Heights z are from the robot deck's nest, x and y from the rack's centre, in mm.
- Job: presents 96 pipette tips and is swapped by hand on a reusable base, at 30 N or less.
- Tips: 12 × 8 at 9 pitch. Shoulders 6.7 across rest at z 93; the barrel below is 5.6, narrowing to 5.3 within 4. Play 0.2 to 0.4.
- Base wall: top at z 58, outside 122.25 × 79.97.
- Base webs: tops at z 77.5 along x ±18 and y 0; their ends fill 119.75 × 77.47 at z 58, leaning in 1.5°. A gate mark sits at the centre.
- Base barbs: 9 long at x 0, noses at y ±35.39, z 55, pointing inward; backs fall outward at 55° from upright to y ±36.49. Free space below to z 52.2.
- Load: 1,100 N over all tips for a second.
- Tooling: two side actions at most.
- 500,000 a year; wiped with ethanol.

Two jobs shape this piece: staying flat under 1,100 N, and letting go of the base by hand.

For the first, a 1.5 mm deck has ribs 14 mm deep round every four holes. Three of them land on the base's webs, so the deck never spans the full width. The ribs are relieved at the centre to clear the gate mark. Holes of 5.8 mm leave the barrels 0.24 mm of play, and a 6.2 mm lead-in guides tips in.

For the second, a latch 26 mm wide hangs in line with each long side of the deck. Braces stiffen it down to z 65; the last 12.5 mm, 1.1 mm thick at the end, bends 0.8 mm past the barb. Its eye is drawn 0.05 mm into the barb's back, so the tray sits without lift. Tabs 30 mm long give fingers a hold.

It is moulded in PP, which stands the flexing. The eyes lie below the skirt's edge, where the two slides can reach them.

CAD program (FreeCAD, mm):

```python
"""Tray."""

import math

import FreeCAD as App
import Part
from FreeCAD import Vector

FOOT_L = 127.76
FOOT_W = 85.48
FLANGE_H, FLANGE_W = 2.41, 1.3
COLUMNS, ROWS, PITCH = 12, 8, 9
DRAFT, CORNER_R, EDGE_R = 1.5, 3, 0.4
SEAM_Z, SHOULDER_Z, DECK_Z = 58, 84.5, 93
WALL, ROOT_R, INNER_DRAFT = 1.2, 0.3, 0.5
RIB_T = 0.8
FEED_D = 2.2  # width of the base's feed column, which ends in the gate mark at the centre
BARB_L = 9
BARB_Z = 55
BARB_OUT = 0.8
BARB_BACK = 55
DECK_L, DECK_W, DECK_R = 108, 72, 1.5
TAB_L, TAB_OUT, TAB_R, TAB_BLEND = 30, 2, 1, 0.8
DECK_T, HOLE_D, HOLE_MOUTH_D, HOLE_LEAD = 1.5, 5.8, 6.2, 0.5  # tip hole 200 with a lead-in
RIB_H, RIB_DRAFT = 14, 1  # ribs round every four holes
LATCH_L, LATCH_T, LATCH_Z, LATCH_GAP = 26, 1.1, 52.5, 0.3  # a spring latch with an eye behind each tab
BRACE_Z, BRACE_TIP, BRACE_ROOT = 65, 4, 10  # three braces hold the latch down to where it bends
PRELOAD = 0.05  # the eye is drawn so far into the barb's back, and pulls the tray down
RIB_Z = DECK_Z - DECK_T - RIB_H
PLACES = [((c - (COLUMNS - 1) / 2) * PITCH, ((ROWS - 1) / 2 - r) * PITCH) for c in range(COLUMNS) for r in range(ROWS)]  # A1, B1 ... H12


def slope(height, angle=DRAFT):
    return height * math.tan(math.radians(angle))


def outline(z, inset=0):
    """Length and width of the rack's tapered outside at height z, less an inset all round."""
    less = 2 * (FLANGE_W + slope(z - FLANGE_H) + inset)
    return FOOT_L - less, FOOT_W - less


def on_latch(z):
    """The latch's inner and outer face; it carries on the deck's side wall."""
    inner = DECK_W / 2 - WALL + slope(SHOULDER_Z - WALL - z, INNER_DRAFT)
    return (inner, z), (inner + LATCH_T + 2 * slope(z - LATCH_Z, INNER_DRAFT), z)


LATCH_Y = on_latch(BARB_Z)[1][0]
NOSE_Y = LATCH_Y - BARB_OUT
POST_Y = LATCH_Y + LATCH_GAP


def on_back(y):
    return y, BARB_Z - (y - NOSE_Y) / slope(1, BARB_BACK)


def edges_at(shape, z):
    """The edges that have their centre at height z."""
    return [e for e in shape.Edges if abs(e.CenterOfMass.z - z) < 1e-4]


def prism(points, way):
    return Part.Face(Part.makePolygon([*points, points[0]])).extrude(way)


def block(size, radius, start, end, edge=0):
    """A block with round corners that has this size at height start and narrows toward height end, where its edge may be rounded."""
    x, y = size[0] / 2, size[1] / 2
    less = slope(end - start)
    # a wedge narrows along y, so it is turned up
    part = Part.makeWedge(-x, 0, -y, less - y, less - x, x, end - start, y, y - less, x - less)
    part.rotate(Vector(0, 0, 0), Vector(1, 0, 0), 90)
    part.translate(Vector(0, 0, start))
    part = part.makeFillet(radius, edges_at(part, (start + end) / 2))
    if edge:
        part = part.makeFillet(edge, edges_at(part, end))
    return part


def ribs(xs, ys, start, end, draft=INNER_DRAFT):
    """Cross ribs at xs and long ribs at ys, right through the rack, from their root at height start to their edge at height end."""
    root = RIB_T + 2 * slope(abs(end - start), draft)
    profile = [(-root / 2, start), (root / 2, start), (RIB_T / 2, end), (-RIB_T / 2, end)]
    parts = [prism([Vector(x + d, -FOOT_W / 2, z) for d, z in profile], Vector(0, FOOT_W, 0)) for x in xs]
    parts += [prism([Vector(-FOOT_L / 2, y + d, z) for d, z in profile], Vector(FOOT_L, 0, 0)) for y in ys]
    return parts[0].multiFuse(parts[1:]).removeSplitter()


def both_sides(profile, length, lean):
    """A (y, z) profile drawn out at the back and at the front. It has this length at the seam, and its ends lean in toward the top."""
    low = length / 2 + slope(SEAM_Z, lean)
    high = length / 2 - slope(DECK_Z - SEAM_Z, lean)
    ends = [(-low, 0), (low, 0), (high, DECK_Z), (-high, DECK_Z)]
    between = prism([Vector(x, -2 * FOOT_W, z) for x, z in ends], Vector(0, 4 * FOOT_W, 0))
    sides = [prism([Vector(-length, way * y, z) for y, z in profile], Vector(2 * length, 0, 0)) for way in (1, -1)]
    return Part.makeCompound([side.common(between) for side in sides])


def tray_body():
    """The outside of the tray: skirt, raised deck and finger tabs."""
    body = block(outline(SEAM_Z), CORNER_R, SEAM_Z, SHOULDER_Z, edge=EDGE_R)
    body = body.fuse(block((DECK_L, DECK_W), DECK_R, SHOULDER_Z, DECK_Z, edge=EDGE_R)).removeSplitter()
    root = [
        e
        for e in edges_at(body, SHOULDER_Z)
        if abs(e.CenterOfMass.x) < DECK_L / 2 + 0.01 and abs(e.CenterOfMass.y) < DECK_W / 2 + 0.01
    ]
    body = body.makeFillet(ROOT_R, root)

    width = outline(SEAM_Z, -TAB_OUT)[1]
    tabs = Part.makeBox(TAB_L, width, WALL, Vector(-TAB_L / 2, -width / 2, SEAM_Z))
    tabs = tabs.makeFillet(TAB_R, edges_at(tabs, SEAM_Z + WALL / 2))
    body = body.fuse(tabs).removeSplitter()
    return body.makeFillet(TAB_BLEND, [e for e in edges_at(body, SEAM_Z + WALL) if abs(e.Length - TAB_L) < 1e-3])


def tray_room():
    """The room inside the tray, less the ribs."""
    xs, ys = ([(n - count / 2) * PITCH for n in range(2, count, 2)] for count in (COLUMNS, ROWS))
    room = block(outline(SEAM_Z, WALL), CORNER_R - WALL, SEAM_Z, SHOULDER_Z - WALL, edge=ROOT_R)
    room = room.fuse(block((DECK_L - 2 * WALL, DECK_W - 2 * WALL), WALL / 2, SHOULDER_Z - WALL, DECK_Z - DECK_T)).removeSplitter()
    room = room.cut(ribs(xs, ys, DECK_Z - DECK_T, RIB_Z, RIB_DRAFT)).removeSplitter()
    return room.makeFillet(ROOT_R, edges_at(room, DECK_Z - DECK_T))


def latch_eyes():
    """The room of the latches' eyes, open to the outside under the skirt. An eye's sill lies on the barb's back."""
    inner, outer = [(y, z + PRELOAD) for y, z in (on_back(LATCH_Y - LATCH_T - LATCH_GAP), on_back(POST_Y))]
    return both_sides([inner, outer, (FOOT_W, outer[1]), (FOOT_W, SEAM_Z), (inner[0], SEAM_Z)], BARB_L + 4 * LATCH_GAP, 0)


under, brace_y = DECK_Z - DECK_T, on_latch(BRACE_Z)[0][0]
braces = both_sides([(brace_y - BRACE_TIP, BRACE_Z), (brace_y + LATCH_T / 2, BRACE_Z), (brace_y, under), (brace_y - BRACE_ROOT, under)], LATCH_L, 0)
tray = tray_body().cut(tray_room())
# latches, their braces between the tips, and their eyes
tray = tray.fuse(both_sides([*on_latch(LATCH_Z), *reversed(on_latch(SHOULDER_Z - WALL))], LATCH_L, -INNER_DRAFT)).removeSplitter()
tray = tray.fuse(braces.common(ribs((-PITCH, 0, PITCH), [], under, BRACE_Z))).removeSplitter()
tray = tray.cut(latch_eyes())
# the ribs stay clear of the base's gate
tray = tray.cut(Part.makeCone((FEED_D + 3 * WALL) / 2, (FEED_D + WALL) / 2, WALL, Vector(0, 0, RIB_Z)))
# tip holes
lead = Part.makeCone(HOLE_D / 2, HOLE_MOUTH_D / 2, HOLE_LEAD, Vector(0, 0, -HOLE_LEAD))
bore = Part.makeCone(HOLE_D / 2 + slope(DECK_T, RIB_DRAFT), HOLE_D / 2, DECK_T, Vector(0, 0, -HOLE_LEAD - DECK_T))
hole = lead.fuse(bore)
tray = tray.cut([hole.translated(Vector(x, y, DECK_Z)) for x, y in PLACES])

result = tray.removeSplitter()
Part.show(result)
```
